This is the top closure of a round, foam-filled float on a test canister. The datum is the joint plane with the lower shell.

- The shell is 190 mm outside at the joint. A lip, 186.4 mm across, stands 6.5 mm above the plane.
- The joint is permanent and keeps water from the foam.
- The foam core will be turned to suit the inside and will support it.
- A 20 mm wide measuring tape, 0.6 mm thick, climbs the side and continues onto the top. It must lie on the surface without a sharp fold.
- A hand may press or push here with 150 N.
- Height above the joint at most 90 mm; as light as is practical, since its mass sits high.
- Outdoors, in fresh water. One a year, with no mould available.

With no mould for a single double-curved shell, I print it in PA12 powder, which needs no supports inside the dome. White paint then seals the surface.

The wall is 1.6 mm. That is light, and enough because the foam backs it: a hand's load passes into the core instead of bending a free shell.

The lower 7 mm is a straight skirt, 186.8 mm inside. It slips over the shell's lip with 0.2 mm a side for adhesive, and the lap gives a longer path against water than a butt joint would. The outside stays flush at 190 mm.

Above the skirt the profile turns in over a 16 mm radius, runs through a 12 mm cove and becomes a dome of about 95 mm radius. Each curve is tangent to the next, so the tape can follow without a fold. The top stands about 80 mm above the joint.

CAD program (CadQuery, mm):

```python
"""Float cap, the right way up about z. The origin is the pivot on which the whole float swings; the joint plane lies at z = SEAM_AT, 286.7 above it."""

from math import copysign, cos, radians, sin
import cadquery as cq

FORK_LEN = 64
CHEEK_H, CHEEK_DROP = 52, FORK_LEN / 2  # cheeks of the fork that carries the float: their full height, and how far they reach below the pivot
HEAD_D, STEM_D, STEM_LEN = 190, 120, 176
FLOAT_FOOT, FOOT_R = CHEEK_H - CHEEK_DROP, 25
NECK_R, NECK_ANGLE, BOWL_R = 25, 42, 45
LAP, BRIM_R, BRIM_ANGLE = 7, 16, 45
LAND, COVE_R, DOME_ANGLE = 2, 12, 25
SKIN = 1.6
FLANK = ((HEAD_D - STEM_D) / 2 - (NECK_R + BOWL_R) * (1 - cos(radians(NECK_ANGLE)))) / sin(radians(NECK_ANGLE))
DOME_EDGE = (HEAD_D / 2 - BRIM_R * (1 - cos(radians(BRIM_ANGLE))) - COVE_R * (cos(radians(DOME_ANGLE)) - cos(radians(BRIM_ANGLE)))
             - LAND * (sin(radians(BRIM_ANGLE)) + sin(radians(DOME_ANGLE))))
DOME_R = DOME_EDGE / cos(radians(DOME_ANGLE))
CAP_RUNS = [(LAP, BRIM_R, BRIM_ANGLE), (LAND, COVE_R, DOME_ANGLE - BRIM_ANGLE), (LAND, DOME_R, 90 - DOME_ANGLE)]
SEAM_AT = FLOAT_FOOT + FOOT_R + STEM_LEN + (NECK_R + BOWL_R) * sin(radians(NECK_ANGLE)) + FLANK * cos(radians(NECK_ANGLE))


def turned(start, heading, runs, inset=0):
    """The solid under a chain of tangent lines and arcs, `inset` to its left, that ends on the z axis. A run is a straight, a radius and a turn to the left."""
    way = radians(heading)
    x, z = start[0] - inset * sin(way), start[1] + inset * cos(way)
    profile = cq.Workplane("XZ").moveTo(0, z).lineTo(x, z)
    for straight, radius, turn in runs:
        x, z = x + straight * cos(way), z + straight * sin(way)
        profile = profile.lineTo(x, z)
        bend = copysign(radius, turn) - inset  # negative to the right
        after = way + radians(turn)
        x, z = x + bend * (sin(after) - sin(way)), z + bend * (cos(way) - cos(after))
        profile = profile.tangentArcPoint((x, z), relative=False)
        way = after
    return profile.close().revolve(360, (0, 0), (0, 1))


start = (HEAD_D / 2, SEAM_AT)
cap = turned(start, 90, CAP_RUNS).cut(turned(start, 90, CAP_RUNS, SKIN))

result = cap
```
